- Grips a busway duct's flange and holds one corner of a switch box against it. The box's weight is carried elsewhere.
- Datum: the axis of an M8 bolt, with a 16 mm washer, that screws into the box's flat back.
- The flange seats on the back. Its edge is 38 mm from the bolt's axis; from there it runs 16 mm further to the duct's side. Its far face stands 19 mm off the back.
- The fitter offers up the box with the clamps already on their bolts, then moves each over the flange and tightens it. No bolt may have to come out.
- Worst pull: 250 N by hookstick, straight away from the duct, counted wholly on one clamp.
- Four to a box, 1,600 a year; indoor air.

A Z of 4 mm S235, laser cut, bent twice and zinc plated, steps from the box's back over the flange. Its toe covers 13 of the flange's 16 mm.

To let the box on, the clamp must draw back by more than those 13 mm. The bolt's slot allows 14 mm, so the toe clears the flange with the bolt only slackened.

The toe's gripping face stands 18.3 mm off the back, 0.7 mm less than the flange. Tightening the bolt springs the clamp by that much. The toe tilts as it springs, so it bears on the flange's edge, 30 mm from the washer's edge and 6 mm from the upright's middle. On a back that doesn't give, 0.7 mm there would take 0.7 × 210,000 × (51 × 4³ / 12) / (30³ / 3 + 18.3 × 6²) = 4,140 N. It would put 4,140 × 30 / (51 × 4² / 6) = 913 MPa in the slotted section; S235 yields at 235, so the clamp takes a set when first tightened. It still holds: even with the load at the toe's tip, 43 mm from the washer's edge, the section bends freely only at 235 × (51 × 4² / 4) / 43 = 1,115 N, over four times the 250 N pull. The grip that remains after the set is to be tested.

The upright stands 4 mm off the flange's edge, so the 4 mm bend radius doesn't ride on it. Pushed fully home, though, the clamp goes 1.5 mm further and the radius rides on the edge by 0.3 mm. The slot must start 1.5 mm nearer the toe, at 0.5 instead of -1, so that the bolt stops the clamp in its place; the 14 mm of draw stays.

The part in CadQuery (millimetres):

```python
"""Duct clamp. Slides out in its slot to pass the busway's flange."""

import cadquery as cq

DUCT_FLANGES = 332
DUCT_FLANGE_T = 19
CLAMP_Z = 204
CLAMP_T = 4
CLAMP_W = 60
CLAMP_GRIP = 13
CLAMP_DRAW = 0.7


def corner(y, z):
    """Selects the bend edge that runs along x through the given point."""
    return cq.selectors.NearestToPointSelector((0, y, z))


m, edge = CLAMP_T / 2, CLAMP_Z - DUCT_FLANGES / 2
web, toe = edge - CLAMP_T - m, DUCT_FLANGE_T - CLAMP_DRAW + m

# Bent sheet; the inner radius is the sheet's thickness
clamp = (
    cq.Workplane("YZ")
    .polyline([
        (-14, 0),
        (web + m, 0),
        (web + m, toe - m),
        (edge + CLAMP_GRIP, toe - m),
        (edge + CLAMP_GRIP, toe + m),
        (web - m, toe + m),
        (web - m, CLAMP_T),
        (-14, CLAMP_T),
    ])
    .close()
    .extrude(CLAMP_W / 2, both=True)
    .edges(corner(web - m, CLAMP_T) + corner(web + m, toe - m))
    .fillet(CLAMP_T)
    .edges(corner(web + m, 0) + corner(web - m, toe + m))
    .fillet(2 * CLAMP_T)
)

slot_start, slot_end = -1, CLAMP_GRIP + 0.5
slot = (
    cq.Workplane("XY")
    .center(0, (slot_start + slot_end) / 2)
    .slot2D(slot_end - slot_start + 9, 9, 90)
    .extrude(CLAMP_T)
)

result = clamp.cut(slot)
```
